Customers bolt their grippers to this part, at the end of a rented 10 kg robot. It must offer ISO 9409-1-40-4-M6: a 50 mm spigot, a 25 mm H7 recess, four M6 threads on a 40 mm circle and a 6 mm H7 pin hole on the same circle.

Datum: the face of the reducer output that carries it. That output is 50 mm across and stands 2 mm out of a 60 mm fixed case. It has six M4 threads on a 40 mm circle, in pairs 30° apart centred at 90°, 180° and 270° from the ISO pin hole, and on the same circle, at 22.5°, a reamed hole for a 4 mm pin that is pressed into this part. The fixed case bears a zero dot at 235°; a like dot on this part must face it when the axis stands at zero. Angles run anticlockwise from the ISO pin hole, seen from the gripper. The gripper's face must lie 12 mm from the datum.

Peak torque is 44 N m; a blocked tool can push sideways with 1,985 N. Grippers are changed weekly, among coolant and oil. 400 a year.

Weekly gripper changes wear threads and fits, and coolant rules out bare carbon steel. Stainless 420 holds threads better than aluminium and needs no coating that would spoil the H7 bores. The part is turned, then drilled and milled.

Two sets of screws share one 40 mm circle in 12 mm of thickness. The six M4 heads sit in 8 mm pockets 6.5 mm deep, 2.5 mm below the gripper's face. The pockets leave only 1 mm to the outside of the spigot; that is the price of fitting both patterns.

At 5 kN each and a friction of 0.12, the M4 screws hold 6 × 5,000 × 0.12 × 0.020 = 72 N m, 1.6 times the peak. Sideways they hold 6 × 5,000 × 0.12 = 3,600 N, against 1,985.

Behind the 50 mm spigot the body is 60 mm across, like the case. A rim 1.5 mm deep reaches back over the output and centres the flange. It stops 0.5 mm short of the fixed case.

The part in CadQuery (millimetres):

```python
"""Tool flange."""

import math
import cadquery as cq

WRIST_LENGTH = 97
LEAD_IN = 0.5
PLAY = 0.03
CLEARANCE = {3: 3.4, 4: 4.5, 5: 5.5, 6: 6.6, 8: 9, 10: 11, 14: 16}
COUNTERBORE = {3: 6.5, 4: 8, 5: 10}
POINT = math.tan(math.radians(31))  # height of a 118 degree drill point per radius


def polar(radius, angle):
    return radius * math.cos(math.radians(angle)), radius * math.sin(math.radians(angle))


def drill(d, depth):
    """A blind hole down from the origin. depth is how far the drill's full diameter reaches."""
    return (
        cq.Workplane("XZ")
        .polyline([(0, 0), (d / 2, 0), (d / 2, -depth), (0, -depth - POINT * d / 2)])
        .close()
        .revolve(360, (0, 0, 0), (0, 1, 0))
    )


def zero_dot(radius, angle, z):
    """An axis stands at zero when the dots on its two links face each other."""
    return (
        drill(3, 0.5)
        .rotate((0, 0, 0), (0, 1, 0), 90)
        .translate((radius, 0, z))
        .rotate((0, 0, 0), (0, 0, 1), angle)
    )


WRIST_FRONT = 57
TOOL_OUTPUT_D = 50
TOOL_OUTPUT = 28
FLANGE_D, FLANGE_SPIGOT, FLANGE_RECESS, FLANGE_CIRCLE, FLANGE_RIM = 60, (50, 6), (25, 6), 40, 1.5  # ISO 9409-1-40-4-M6
FLANGE_THICK = WRIST_LENGTH - WRIST_FRONT - TOOL_OUTPUT
FLANGE_SCREWS = [polar(FLANGE_CIRCLE / 2, a + b) for a in (90, 180, 270) for b in (-15, 15)]
FLANGE_SCREW_D, FLANGE_GRIP = 4, 5.5
FLANGE_DOWEL = drill(4, 6).rotate((0, 0, 0), (1, 0, 0), 180).translate((*polar(FLANGE_CIRCLE / 2, 22.5), 0))
FLANGE_DOT = zero_dot(FLANGE_D / 2, 235, 2)


def flange_section():
    """(r, z) of the tool flange's outside, from its face."""
    r, spigot, step, c = FLANGE_D / 2, (FLANGE_SPIGOT[0] - PLAY) / 2, FLANGE_THICK - FLANGE_SPIGOT[1], LEAD_IN
    return [(spigot - c, FLANGE_THICK), (spigot, FLANGE_THICK - c), (spigot, step), (r - c, step), (r, step - c), (r, c - FLANGE_RIM), (r - c, -FLANGE_RIM)]


recess_r, recess_depth = FLANGE_RECESS[0] / 2, FLANGE_RECESS[1]
output_r = TOOL_OUTPUT_D / 2

flange = (
    cq.Workplane("XZ")
    .polyline([
        (0, FLANGE_THICK - recess_depth),
        (recess_r, FLANGE_THICK - recess_depth),
        (recess_r, FLANGE_THICK - LEAD_IN),
        (recess_r + LEAD_IN, FLANGE_THICK),
        *flange_section(),
        (output_r + 0.3, -FLANGE_RIM),
        (output_r, 0.3 - FLANGE_RIM),
        (output_r, 0),
        (0, 0),
    ])
    .close()
    .revolve(360, (0, 0, 0), (0, 1, 0))
)

# M6 threads, pin hole and counterbored screw holes
flange = (
    flange.faces(">Z").workplane(origin=(0, 0, 0))
    .polarArray(FLANGE_CIRCLE / 2, 45, 360, 4)
    .hole(6)
    .pushPoints([(FLANGE_CIRCLE / 2, 0)])
    .hole(6)
    .pushPoints(FLANGE_SCREWS)
    .cboreHole(CLEARANCE[FLANGE_SCREW_D], COUNTERBORE[FLANGE_SCREW_D], FLANGE_THICK - FLANGE_GRIP)
)

flange = flange.cut(FLANGE_DOWEL).cut(FLANGE_DOT)

result = flange
```
